Please design the window over the right headlight of a small drone. White LEDs behind it should show cyan.

It fits an opening in a plastic fascia 1.1 mm thick. That wall faces 40.5° to the right of straight ahead and leans back 28° from upright. Seen from straight ahead, with x measured from the centre line toward the drone's right and z up from the floor, the opening is an upturned U with 0.5 mm corners. Its outline runs (21.0, 45.0), (23.3, 45.0), (22.7, 49.9), (25.2, 49.9), (25.9, 45.0), (28.6, 45.0), (28.2, 55.0), (20.7, 55.0), (20.1, 54.2).

The lens goes in from behind, along the drone's length. It must not fall out forwards when the nose is knocked, and no light may leak round it. Quantity: 100,000 a year.

The lens has to pass light and take knocks on the nose, so it is tinted polycarbonate, injection moulded in one piece.

The front part follows the U with 0.05 mm of gap all round and stands 0.1 mm proud of the fascia, so the joint does not look sunk. Its sides run straight along the drone's length, the way it is pushed in.

Behind the wall it spreads into a flange 1.0 mm thick. This overlaps the opening's outer edge by roughly 0.5 to 1.0 mm. It also runs across behind the fascia's tongue and ties the two legs of the U together, so they cannot bend apart. The flange gives the glue a flat face on the inside of the fascia, covers the gap against stray light, and cannot pass through the opening.

The part in FreeCAD (millimetres):

```python
"""Right headlight lens. The nose points to -y and +x is the drone's left, so the finished lens lies at negative x: the brief's x with its sign changed."""

import math
import FreeCAD as App
import Part
from FreeCAD import Vector

WALL = 1.1
FAR = 120  # reaches past any piece
FACET_TURN = 40.5
FACET_SIDE = [(-81.0, 38), (-71.1, 56.4), (-69.6, 58.6), (-67.4, 60.2), (-64.4, 61.4), (-52, 66)]  # (y, z), turned by FACET_TURN
HEADLIGHT = [(21.0, 45.0), (23.3, 45.0), (22.7, 49.9), (25.2, 49.9), (25.9, 45.0), (28.6, 45.0), (28.2, 55.0), (20.7, 55.0), (20.1, 54.2)]  # (x, z)
LENS_FLANGE = [(20.0, 44.2), (29.2, 44.2), (28.8, 55.6), (19.6, 55.6)]


def mitres(points):
    """For each corner of an outline, the step that moves both its sides outward by 1."""
    sides = list(zip(points, [*points[1:], points[0]]))
    way = math.copysign(1, sum(a[0] * b[1] - b[0] * a[1] for a, b in sides))
    normals = [(way * (b[1] - a[1]) / math.dist(a, b), way * (a[0] - b[0]) / math.dist(a, b)) for a, b in sides]
    return [tuple((p + q) / (1 + m[0] * n[0] + m[1] * n[1]) for p, q in zip(m, n)) for m, n in zip([normals[-1], *normals], normals)]


def grown(points, by):
    return [(x + by * dx, y + by * dy) for (x, y), (dx, dy) in zip(points, mitres(points))]


def prism(points, along):
    """A closed outline of 3D points, extruded along a vector."""
    return Part.Face(Part.makePolygon([*points, points[0]])).extrude(along)


def end_prism(outline, start, stop):
    """An outline in (x, z), drawn toward the nose from start to stop."""
    return prism([Vector(x, -start, z) for x, z in outline], Vector(0, start - stop, 0))


def nose_outline(profile):
    return [*profile, (FAR, profile[-1][1] + 5), (FAR, 0), (profile[0][0] - 1, 0)]


def behind(profile, inset):
    """All that lies behind a nose profile, turned to the left headlight."""
    outline = grown(nose_outline(profile), -inset)
    solid = prism([Vector(-2 * FAR, y, z) for y, z in outline], Vector(4 * FAR, 0, 0))
    solid.rotate(Vector(0, 0, 0), Vector(0, 0, 1), FACET_TURN)
    return solid


def make_left_headlight_lens():
    flange = end_prism(LENS_FLANGE, 60, FAR).common(behind(FACET_SIDE, WALL))

    lens = end_prism(grown(HEADLIGHT, -0.05), 60, FAR)
    corners = [e for e in lens.Edges if e.BoundBox.YLength > 50]
    lens = lens.makeFillet(0.5, corners)
    lens = lens.common(behind(FACET_SIDE, -0.1))
    lens = lens.fuse(flange).removeSplitter()
    return lens.cut(behind(FACET_SIDE, WALL + 1.0)).removeSplitter()


part = make_left_headlight_lens()

result = part.mirror(Vector(0, 0, 0), Vector(1, 0, 0))
Part.show(result)
```
